This axle drives two wheels of a pipe crawler from a roller chain. Positions are along the axle from its middle, left positive, in mm.

- Ball bearings 6004 (20 × 42 × 12) lie at -82 to -70 and 70 to 82.
- The sprocket's hub, bore 20 H8 with a keyway for a 6 mm key, lies at -57 to -32. The chain pulls at -54, on a radius of 21.4.
- Spacer sleeves, bore 20.1, fill -70 to -57 and the gaps of 13 outside each bearing.
- Wheel hubs, bore 20 with the same keyway, lie at 95 to 118 on both sides.
- Sprocket, sleeves, inner rings and hubs are clamped endwise, by washers bored for M6.
- Sprocket and hubs must come off by hand. The sprocket goes on from the right, over the bearing's place.
- Torque: 45 N m at worst, all through this axle; chain pull 2.1 kN. About 250 N rests on each wheel, at 112.
- Damp air; 60 a year.

Chain pull and torque meet at the sprocket. Between bearings centred at ±76 mm, 2.1 kN bends the axle with about 39 N m. On 20 mm with a keyway that is some 61 MPa, and the torque adds 32 MPa of shear. The wheels add only 250 N × 36 mm = 9 N m. C45 carries this easily. The axle is turned from 25 mm bright bar and nickel-plated against damp.

The bar's own surface stays as a collar from -32 to 70. The sprocket stops against one end of it and the left bearing against the other, so everything clamps against solid steel. M6 threads 18 mm deep in both ends take the screws. The ends stand at ±117.5, half a millimetre inside the hubs, so the washers clamp the hubs and not the axle.

Only the bearing seats are a press fit, at 20.01 mm. The other seats are 19.96 mm, so hubs and sprocket slide on them. On its way the sprocket must also pass the right bearing's seat, which is ground to k6 and so may reach 20.015 mm. An H8 bore may be as small as 20.00 mm, and then it sticks there. So the sprocket's designer is asked to have its bore honed to between 20.02 and 20.033 mm, the upper part of H8: it then clears the largest seat by 0.005 mm, and passes by hand with a little oil. Three keyways 18 mm long and 3.5 mm deep carry the torque: 45 N m gives 4.5 kN on 12 × 3.5 mm, or 107 MPa.

The model, in CadQuery:

```python
"""Front axle."""

import math
import cadquery as cq

PITCH = {3: 0.5, 4: 0.7, 5: 0.8, 6: 1, 8: 1.25, 10: 1.5}    # ISO metric coarse
CORE = {3: 2.5, 4: 3.3, 5: 4.2, 6: 5, 8: 6.8, 10: 8.5}      # tap drills
LEAD = 0.5                                                  # lead-in chamfer
WHEEL_Y = 95
SPROCKET_L = 25
HUB_L = 23
AXLE_D = 20
COLLAR_D = 25
SLIDE_FIT = 0.02
AXLE_END = WHEEL_Y + HUB_L - 0.5                            # short of the hub's face, so that the end screw clamps
BEARING_Y = 70
GEARBOX_Y = 32
B6004 = (20, 42, 12, 27)
JOURNAL_FIT = 0.01                                          # k6, at most 0.015: the sprocket's bore, honed to 20.02 or more, passes over it
KEY = 6
KEY_SEAT = 3.5
SHORT_KEY = 18
SPROCKET_Y = -GEARBOX_Y - SPROCKET_L
SHORT_KEYS = (-WHEEL_Y - 11, WHEEL_Y + 11, SPROCKET_Y + SPROCKET_L / 2)
END_THREAD = 18
FILLET = 0.4


def drill_depth(d, depth):
    """The full-diameter depth of the tap drill under a blind thread."""
    return depth + math.ceil(2.5 * PITCH.get(d, 1))


def blind_thread(d, depth):
    """What a blind tapped hole takes away: the thread at its major diameter, the tap drill and its point."""
    core, deep = CORE[d] / 2, drill_depth(d, depth)
    return (
        cq.Workplane("XZ")
        .polyline([(0, 0), (d / 2, 0), (d / 2, -depth), (core, -depth), (core, -deep), (0, -deep - core / math.tan(math.radians(59)))])
        .close()
        .revolve(360, (0, 0, 0), (0, 1, 0))
    )


collar_from = -GEARBOX_Y

end, r, seat, far = AXLE_END, AXLE_D / 2 - SLIDE_FIT, (AXLE_D + JOURNAL_FIT) / 2, BEARING_Y + B6004[2]
axle = (
    cq.Workplane("XZ")
    .moveTo(0, -end)
    .lineTo(r, -end)
    .lineTo(r, -far - 1)
    .lineTo(seat, -far)
    .lineTo(seat, -BEARING_Y)
    .lineTo(r, 1 - BEARING_Y)
    .lineTo(r, collar_from - FILLET)
    .tangentArcPoint((FILLET, FILLET))
    .lineTo(COLLAR_D / 2, collar_from)
    .lineTo(COLLAR_D / 2, BEARING_Y)
    .lineTo(seat + FILLET, BEARING_Y)
    .tangentArcPoint((-FILLET, FILLET))
    .lineTo(seat, far)
    .lineTo(r, far + 1)
    .lineTo(r, end)
    .lineTo(0, end)
    .close()
    .revolve(360, (0, 0, 0), (0, 1, 0))
    .faces("<Z or >Z")
    .edges()
    .chamfer(2 * LEAD)
)

keyways = (
    cq.Workplane("YZ", origin=(AXLE_D / 2 - KEY_SEAT, 0, 0))
    .pushPoints([(0, z) for z in SHORT_KEYS])
    .slot2D(SHORT_KEY, KEY, 90)
    .extrude(2 * KEY_SEAT)
)

end_thread = blind_thread(6, END_THREAD).translate((0, 0, end))

result = axle.cut(keyways).cut(end_thread).cut(end_thread.mirror("XY"))
```
